- Fixed bearing for a 2 mm steel axle, on the left wall of a small gearbox. Two identical pieces sit on that wall, facing opposite ways, one for each axle.
- Between them they must set the axles 12.0 mm apart; the wall is not cut accurately enough to do it.
- Datum: own axle; x toward the other axle, y up.
- The wall is 0.8 mm thick. Its top edge is 3.0 mm below the axle, but between the two axles, from x 3.5 to 8.5, it stands up to 2.0 mm below, to hold the pin.
- One 1.5 m6 steel pin, 4 mm long, passes through both pieces and the wall at x 6, y −4.
- Radial load about 10 N with the drive stalled, either way up. Axle speed 58 rpm or less.
- The gearbox already uses a double gear: 38 teeth, 1.5 mm wide, and 10 teeth, 5.5 mm long overall, with a 2.05 mm bore. Its module is 0.5.
- 4,000 a year, indoors.

Two gears in mesh hold their bores at a known distance, and a suitable double gear is already being moulded in acetal. So this bearing is that moulding, trimmed and drilled, with no mould of its own. Each piece's wheel engages the other's pinion, and the wall is caught between the two wheels.

The pinion's two lowest teeth rest on the wall. It is cut to 5 mm overall, which gives 10 / (2.05 × 5) = 1 MPa in the bore at stall.

The wheel is cut flat 3.1 mm above the axle and 3.5 mm behind it, since the teeth there never mesh. The side toward the other axle keeps its teeth and the material for the pin.

The pin's hole is 1.45 H9, so it is at least 0.027 mm tight. About 0.76 mm of acetal is left between the hole and the tooth roots. The hole must be clocked from the teeth, because the mesh lines up the two holes.

The part in CadQuery (millimetres):

```python
"""Left bearing gear. A compound gear, trimmed, that stands still. Its wheel meshes with its twin's pinion, which sets the axles' distance.
Both pinions lie on the wall, and one pin through both wheels and the wall holds them down."""

from math import acos, cos, pi, radians, sin, tan
import cadquery as cq

MODULE = 0.5
PRESSURE_ANGLE = 20
TOOTH_THINNING = 0.04
WHEEL = (38, -0.35, 19.6, 17.4)
PINION = (10, 0.35, 6.2, 4.1)  # contact ratio 1.33, and 1.13 when the bores' play has opened the mesh
WHEEL_WIDTH = 1.5
BEARING_LENGTH = 5
BEARING_TOP = 3.1  # flats of the bearing wheels, from the bore
BEARING_BACK = 3.5
BEARING_CLIP = 2
LOOSE_BORE = 2.05
LEAD_IN = 0.3
THRUST_EDGE = 0.1  # chamfer of the bore at the wheel's end, as on the double gear
PIN_BORE = 1.45  # in the bearing wheels
PIN_DROP = 4  # below the axles, midway between them; clocked from the teeth, which line up a pair's two holes
CENTRES = MODULE * ((WHEEL[0] + PINION[0]) / 2 + WHEEL[1] + PINION[1])


def polar(radius, angle):
    return radius * cos(angle), radius * sin(angle)


def gear_outline(teeth, shift, tip_d, root_d, phase=0):
    """Involute teeth with round roots. Phase 0 puts a tooth on +x, 0.5 a gap."""
    pressure = radians(PRESSURE_ANGLE)
    base = MODULE * teeth / 2 * cos(pressure)
    root = root_d / 2
    foot = max(base, root + 0.25 * MODULE)
    pitch = 2 * pi / teeth

    def half(radius):
        roll = acos(min(1, base / radius))
        return (pi / 2 + 2 * shift * tan(pressure) - TOOTH_THINNING / MODULE) / teeth + tan(pressure) - pressure - tan(roll) + roll

    radii = [foot + (tip_d / 2 - foot) * k / 4 for k in range(5)]
    outline = cq.Workplane("XY").moveTo(*polar(foot, phase * pitch - half(foot)))
    for k in range(teeth):
        middle = (k + phase) * pitch
        rise = [polar(r, middle - half(r)) for r in radii]
        fall = [polar(r, middle + half(r)) for r in reversed(radii)]
        outline = (
            outline.spline(rise[1:], includeCurrent=True)
            .threePointArc(polar(tip_d / 2, middle), fall[0])
            .spline(fall[1:], includeCurrent=True)
            .threePointArc(polar(root, middle + pitch / 2), polar(foot, middle + pitch - half(foot)))
        )
    return outline.close()


def bore(d, start, end, start_edge=LEAD_IN, end_edge=LEAD_IN):
    """The room of a bore along z, with a chamfer at both mouths."""
    r = d / 2
    return (
        cq.Workplane("XZ")
        .polyline([(0, start), (r + start_edge, start), (r, start + start_edge), (r, end - end_edge), (r + end_edge, end), (0, end)])
        .close()
        .revolve(360, (0, 0, 0), (0, 1, 0))
    )


reach = WHEEL[2]
trim = (
    cq.Workplane("XY")
    .polyline([(-BEARING_BACK, -reach), (reach, -reach), (reach, BEARING_TOP), (BEARING_CLIP - BEARING_BACK, BEARING_TOP), (-BEARING_BACK, BEARING_TOP - BEARING_CLIP)])
    .close()
    .extrude(BEARING_LENGTH)
)
pin_hole = cq.Workplane("XY").moveTo(CENTRES / 2, -PIN_DROP).circle(PIN_BORE / 2).extrude(BEARING_LENGTH)

result = (
    gear_outline(*WHEEL, phase=0.5)
    .extrude(WHEEL_WIDTH)
    .union(gear_outline(*PINION).extrude(BEARING_LENGTH))
    .intersect(trim)
    .cut(bore(LOOSE_BORE, 0, BEARING_LENGTH, start_edge=THRUST_EDGE))
    .cut(pin_hole)
)
```
